- Links the roll motor of a small camera gimbal to its pitch motor.
- Datum: where roll axis (y, rearward) and pitch axis (x) cross; z up.
- Roll motor: turning face at y = 31.5, M2 threads at x = ±5. A lead comes through its 3.5 mm bore, and a nylon tube of 4 mm lines the lead's way through the arm.
- Pitch motor: 11 mm across, base on the plane x = -23, M1.6 threads at z = ±3.2. The lead must enter its hollow shaft from the base.
- Camera: turns about the pitch axis within a 14 mm radius, x = -12 to 10.
- Roll stop: the end of a fixed 2 mm pin with a 0.2 mm chamfer, 7.5 mm above the roll axis at y = 29.5, must meet the arm at 37° either way.
- Pitch stop: the arm holds a 2 mm dowel parallel to the pitch axis, 7 mm from it, 25° above the rearward direction.
- Carries 20 g at up to 22 m/s².
- 150 a year.

The load is tiny: 0.44 N on a 31.5 mm lever. What matters is that the two axes stand square and cross, so I mill the arm from one block of 6061 and drill both ends while it is still solid.

It is 11 mm high. The flat top, 5.5 mm above the roll axis, then meets the stop pin at 37° on both sides, and no extra stop is needed.

The plate on the roll motor is 3 mm thick, with a 4.1 mm hole for the lead's tube. A sloping link leads round the camera to the side plate, which is 4 mm thick. That depth lets the pitch screws' heads sink in and keep 2 mm of metal under them. On the inner face it also takes a groove 2.4 mm wide and 2 mm deep, through which the lead passes under the motor to its shaft. A 2.02 mm hole holds the pitch dowel with retaining compound.

The part in build123d (millimetres):

```python
"""Roll arm, in the aircraft's coordinates: the brief's datum lies at (0, -144, 63), with the axes the same way round."""

import math
from build123d import *

ARM_LINER, YOKE_LINER = (5.5, 5), (4, 3)  # nylon tubes that line the leads' ways: outside, bore
WIRE_BORE, YOKE_BORE = (outside + 0.1 for outside, _ in (ARM_LINER, YOKE_LINER))
PITCH_Y = -144
GIMBAL_Z = 63
PAN_MOTOR, TILT_MOTOR = (22, 8.5, 3, 3.5, 2, 6, 5), (11, 11, 6, 2.4, 1.6, 3.2, 3.2)
YOKE_T = 3
ROLL_Y = -104
ROLL_ARM_H, ROLL_ARM_T, TILT_X = 11, 4, -23
TILT_GRIP, TILT_HEAD_D, LEAD_GROOVE = 2, 3.2, (8, 2.4, 2)
STOP_SEAT = 2.02
PITCH_STOP_R = 7
PITCH_STOP_ANGLE = 25
CLEAR = {1.6: 1.8, 2: 2.4, 2.5: 2.9, 3: 3.4}
ADD = Mode.ADD
CUT = Mode.SUBTRACT


def rounds(d, spots, span, mode=ADD, axis="Z"):
    """Cylinders along an axis over span, at spots on the two other axes."""
    low, high = sorted(span) if isinstance(span, tuple) else (-span / 2, span / 2)
    mid = (low + high) / 2
    places = {"X": lambda a, b: Location((mid, a, b), (0, 90, 0)), "Y": lambda a, b: Location((a, mid, b), (90, 0, 0)), "Z": lambda a, b: Pos(a, b, mid)}
    with Locations(*[places[axis](*spot) for spot in spots]):
        Cylinder(d / 2, high - low, mode=mode)


def holes(d, spots, span, axis="Z"):
    rounds(d, spots, span, CUT, axis)


def prism(points, span, mode=ADD, axis="Z", radii=None):
    """An outline on the two other axes, extruded along an axis over span. radii rounds corners by their number."""
    low, high = sorted(span) if isinstance(span, tuple) else (-span / 2, span / 2)
    plane = {"X": Plane.YZ.offset(low), "Y": Plane.XZ.offset(-high), "Z": Plane.XY.offset(low)}[axis]
    extrude(plane * outline(points, radii), high - low, dir=plane.z_dir, mode=mode)


def outline(points, radii=None):
    with BuildSketch() as shape:
        with BuildLine():
            Polyline(*points, close=True)
        make_face()
        for k, r in (radii or {}).items():
            fillet(shape.vertices().sort_by_distance((*points[k], 0))[0], r)
    return shape.sketch


PITCH_STOP = (PITCH_Y + PITCH_STOP_R * math.cos(math.radians(PITCH_STOP_ANGLE)), GIMBAL_Z + PITCH_STOP_R * math.sin(math.radians(PITCH_STOP_ANGLE)))
ROLL_FACE = ROLL_Y - PAN_MOTOR[1]
TILT_SCREWS = [(PITCH_Y, GIMBAL_Z - TILT_MOTOR[5]), (PITCH_Y, GIMBAL_Z + TILT_MOTOR[5])]

inner, outer = ROLL_FACE - YOKE_T, TILT_X - ROLL_ARM_T
zs = (GIMBAL_Z - ROLL_ARM_H / 2, GIMBAL_Z + ROLL_ARM_H / 2)
with BuildPart() as arm:
    prism([(8, ROLL_FACE), (-11, ROLL_FACE), (outer, -132), (outer, PITCH_Y), (TILT_X, PITCH_Y), (TILT_X, -133), (-9, inner), (8, inner)], zs, radii={1: 6, 2: 8, 5: 4, 6: 3.5})
    rounds(ROLL_ARM_H, [(PITCH_Y, GIMBAL_Z)], (outer, TILT_X), axis="X")
    holes(YOKE_BORE, [(0, GIMBAL_Z)], (inner, ROLL_FACE), "Y")
    holes(CLEAR[2], [(-PAN_MOTOR[6], GIMBAL_Z), (PAN_MOTOR[6], GIMBAL_Z)], (inner, ROLL_FACE), "Y")
    with BuildSketch(Plane.YZ.offset(TILT_X)):  # the camera's lead passes under the motor
        with Locations((PITCH_Y + LEAD_GROOVE[0] / 2, GIMBAL_Z)):
            SlotCenterToCenter(*LEAD_GROOVE[:2])
    extrude(amount=-LEAD_GROOVE[2], mode=CUT)
    holes(STOP_SEAT, [PITCH_STOP], (outer, TILT_X), "X")
    holes(CLEAR[1.6], TILT_SCREWS, (outer, TILT_X), "X")
    holes(TILT_HEAD_D, TILT_SCREWS, (outer, TILT_X - TILT_GRIP), "X")

result = arm.part
```
